A folding cable arm follows the drawer of a rack console. Its fixed end needs a bracket on the front wall of the rear box.

Datum: x from the unit's centre plane, y back from the rack ears, z up from the underside. The wall's face is at y = 474, with M3 nuts at x 126 and 144, z 14. The arm turns on an upright M4 bolt at x 135, y 458. The washer under the arm sits at z = 5.72. The bolt comes from below, and its head is 2.2 high; nothing may hang below z = 0. The arm's end is 16 wide and rounded about the bolt, from z = 6.72 up, and swings to the left and forward.

Folded, arm and cables weigh about 3 N, centred 155 mm from the bolt. Count on the bracket carrying all of it. Dry indoor air; 3,000 a year.

An angle does this: a foot under the pivot and a leg up the wall. I cut it by laser from 1.9 mm S235, bend it once and blacken it.

The height under the pivot sets the thickness. The seat is at 5.72, so the foot's underside is at 3.82 and the bolt's head ends at 1.6, clear of the limit. The load is small: 3 N at 155 mm twists the foot with 0.47 N m, and on a section 30 wide and 1.9 thick that is about 13 MPa.

The width of 30 takes both wall screws, 18 apart, with 6 mm from each centre to the edge. The leg is 15 high. The bolt lies 16 from the wall, so the arm's end, 8 in radius, passes the heads of the wall screws with about 4 mm to spare. The foot's free corners are rounded to 5 mm.

CAD program (OpenSCAD, mm):

```openscad
// Arm bracket.

$fn = 96;

LINK_T = 2.28;
BRACKET_T = 1.9;
BRACKET_R = 1.6;
BRACKET_K = BRACKET_T + BRACKET_R;
M3_CLEAR = 3.4;
M4_CLEAR = 4.5;
FLOOR_Z = 8;
BOX_Y = [474, 689];
ARM_X = 135;
ARM_PINS = [420, 458];
ARM_Z = FLOOR_Z + 2;
ARM_SCREWS = [for (x = [-9, 9]) [ARM_X + x, 14]];
ARM_WASHER = 1;
REAR_ARM_Z = ARM_Z - ARM_WASHER - LINK_T;

z = REAR_ARM_Z - ARM_WASHER - BRACKET_T;
w = 15;
leg_h = 15;
corner_r = 5;
foot_y = ARM_PINS[1] - 8;
eps = 0.01;

function arc(c, r, from, to, n = $fn / 4) =
    [for (i = [0:n]) let (a = from + (to - from) * i / n) c + r * [cos(a), sin(a)]];

// The bent sheet, drawn from the side: foot, bend and upright leg
module side_profile() {
    bend = [BOX_Y[0] - BRACKET_K, BRACKET_K];
    polygon(concat(
        [[foot_y - eps, 0]],
        arc(bend, BRACKET_K, -90, 0),
        [[BOX_Y[0], leg_h], [BOX_Y[0] - BRACKET_T, leg_h]],
        arc(bend, BRACKET_R, 0, -90),
        [[foot_y - eps, BRACKET_T]]
    ));
}

// Outline from above, with the free corners of the foot rounded
module plan_outline() {
    hull() {
        for (x = [-1, 1])
            translate([ARM_X + x * (w - corner_r), foot_y + corner_r])
                circle(r = corner_r);
        translate([ARM_X - w, BOX_Y[0]])
            square([2 * w, 1]);
    }
}

module bracket() {
    intersection() {
        translate([ARM_X - w - eps, 0, z])
            rotate([90, 0, 90])
                linear_extrude(height = 2 * (w + eps))
                    side_profile();
        translate([0, 0, z - eps])
            linear_extrude(height = leg_h + 2 * eps)
                plan_outline();
    }
}

// Pin hole in the foot, screw holes in the leg
module pin_hole() {
    translate([ARM_X, ARM_PINS[1], z - eps])
        cylinder(d = M4_CLEAR, h = BRACKET_T + 2 * eps);
}

module screw_holes() {
    for (p = ARM_SCREWS)
        translate([p[0], BOX_Y[0] + eps, p[1]])
            rotate([90, 0, 0])
                cylinder(d = M3_CLEAR, h = BRACKET_T + 2 * eps);
}

difference() {
    bracket();
    pin_hole();
    screw_holes();
}
```
